Hold down a round lithium cell, 18.4 mm across and 38 g, in the base of a small robot. The cell lies level in a cradle, on soft foam that pushes it up lightly. Ribs at its ends stop it from sliding lengthwise.

Measured from the cell's axis, two posts stand 14 mm to either side, at the middle of the cell's length. Their tops are level with the axis, 5.5 across, with pilot holes for 2.6 mm screws driven from above. On one side a tray wall stands 19 from the axis. Nothing else is near.

Parcels get dropped from 1 m. Reckon with 100 g, which makes 37 N upward from the cell. Its sleeve must not be cut or pinched. The cell can be changed in a workshop, so the fixing has to come off again. We build 200,000 robots a year, with one cell each.

Post tops level with the cell's axis suit a half-round arch with two flat feet, moulded in ABS. The arch has the cell's own radius, 9.2, so it bears over half the sleeve instead of on an edge, and its feet reach the posts just as it touches.

The arch is 1.6 thick and 12 wide at the feet. Each foot is 2 thick with a 2.9 hole at 14. In a drop each foot takes 18.5 N, and its lever from the middle of the arch's wall at 10 to the screw is 4. The arch is thinner than the foot, so the stress peaks in it just above: 18.5 x 4 / (11.7 x 1.6² / 6) = 15 MPa, well below what ABS bears.

The feet end 17.5 from the axis, 1.5 short of the tray wall. The sides taper by 4°, so the strap leaves its mould easily and is 10.5 wide at the crown. One core fills the arch from below, so the tool needs no slides.

The model, in FreeCAD:

```python
"""Cell strap."""

import FreeCAD as App
import Part
from FreeCAD import Vector
from math import radians, tan

WALL = 1.6
CLEAR_D = 2.9
CELL_D = 18.4
STRAP_X = 14
STRAP_W = 12
STRAP_T = 2
STRAP_DRAFT = 4


def lean(height, angle):
    return height * tan(radians(angle))


def pad(w, h, r=0, z=0):
    """A rectangle with round corners."""
    x, y = w / 2, h / 2
    if r == 0:
        return Part.makePolygon([Vector(i * x, j * y, z) for i, j in ((1, 1), (-1, 1), (-1, -1), (1, -1), (1, 1))])
    up = Vector(0, 0, 1)
    return Part.Wire([
        Part.makeCircle(r, Vector(x - r, y - r, z), up, 0, 90),
        Part.makeLine(Vector(x - r, y, z), Vector(r - x, y, z)),
        Part.makeCircle(r, Vector(r - x, y - r, z), up, 90, 180),
        Part.makeLine(Vector(-x, y - r, z), Vector(-x, r - y, z)),
        Part.makeCircle(r, Vector(r - x, r - y, z), up, 180, 270),
        Part.makeLine(Vector(r - x, -y, z), Vector(x - r, -y, z)),
        Part.makeCircle(r, Vector(x - r, r - y, z), up, 270, 360),
        Part.makeLine(Vector(x, r - y, z), Vector(x, y - r, z)),
    ])


def prism(w, h, r, height, draft):
    """The pad at z = 0, narrowing toward the top."""
    d = lean(height, draft)
    top = pad(w - 2 * d, h - 2 * d, r - d if r else 0, height)
    return Part.makeLoft([pad(w, h, r), top], True, True)


def make_cell_strap():
    def cylinder(r):
        return Part.makeCylinder(r, 20, Vector(0, -10, 0), Vector(0, 1, 0))

    strap = prism(2 * STRAP_X + 7, STRAP_W, 3, STRAP_T, STRAP_DRAFT)
    arch = cylinder(CELL_D / 2 + WALL).common(prism(30, STRAP_W, 0, 20, STRAP_DRAFT))
    strap = strap.fuse(arch).removeSplitter()
    strap = strap.cut(cylinder(CELL_D / 2))
    for x in (STRAP_X, -STRAP_X):
        strap = strap.cut(Part.makeCylinder(CLEAR_D / 2, STRAP_T + 2, Vector(x, 0, -1)))
    return strap.removeSplitter()


result = make_cell_strap()
Part.show(result)
```
